Background: plastic granules fall from slit sacks into a hopper with an upright rim. This is the rim's wall on the drive side, 40 a year. Measure from the middle of its lower edge.

Requirements:
- It closes the gap between two end walls whose inner faces are 1,210 mm apart. It stands on the funnel's top edge and ends level with the rim, 320 mm up.
- A Ø40 shaft with a slitting disc passes through it, 360 mm to one side and 95 mm up, without touching.
- Outside, a flange bearing for that shaft is held by two M10 bolts, 119 mm apart on a level line through the shaft. It covers the shaft's opening.
- The bearing passes on about 650 N from belt and disc.
- The 13 kg drive motor's bracket is welded to its lowest 40 mm.
- The inside is rubbed by granules and must not rust.

The neighbours fix the outline at 1,210 x 320 mm. What is left to choose is the sheet and its openings.

Granules scour the inside, so plain steel would soon rust where its coat wears through. I take 3 mm stainless 304. The bearing's load lies in the plane of the sheet: 650 N on two 10 mm bolts is 650 / (2 x 10 x 3) = 11 MPa, so no thickening plate is needed.

The shaft's hole is Ø43 and leaves 1.5 mm all round, enough for the bearing to be lined up. The bolt holes are Ø11 for the same reason. All three are cut in one go with the outline by laser, so their spacing needs no marking out. The wall stays flat, without folds, and gets its stiffness from the welded corners and the funnel below.

The model, in FreeCAD:

```python
"""Rim side. The origin is the middle of the sheet, 160 above the middle of its lower edge; Y is up, and z = 0 is the outside."""

import FreeCAD as App
import Part
from FreeCAD import Vector

CLEAR = {3: 3.4, 4: 4.5, 5: 5.5, 6: 6.6, 8: 9, 10: 11, 12: 13.5}
HOPPER_D = 1226
HOPPER_H = 1600
LEG_T = 5
RIM_H = 320
SKIN = 3
IN_Y = HOPPER_D / 2 - LEG_T - SKIN
SAW_Y = 360
SAW_Z = 1375
SAW_SHAFT = 40
BIG_UNIT = (40, 100, 119, 38, 13, 14, 15.5)

RIM_Y = 2 * IN_Y
SAW_SPOT = (SAW_Y, SAW_Z - HOPPER_H + RIM_H / 2)


def unit_screws(size):
    return [(0, s * size[2] / 2) for s in (-1, 1)]


w = RIM_Y
h = RIM_H
t = SKIN
holes = [([SAW_SPOT], SAW_SHAFT + 3), ([(SAW_SPOT[0] + y, SAW_SPOT[1] + x) for x, y in unit_screws(BIG_UNIT)], CLEAR[10])]

part = Part.makeBox(w, h, t, Vector(-w / 2, -h / 2, 0))
for spots, d in holes:
    for x, y in spots:
        part = part.cut(Part.makeCylinder(d / 2, t, Vector(x, y, 0)))

result = part
Part.show(result)
```
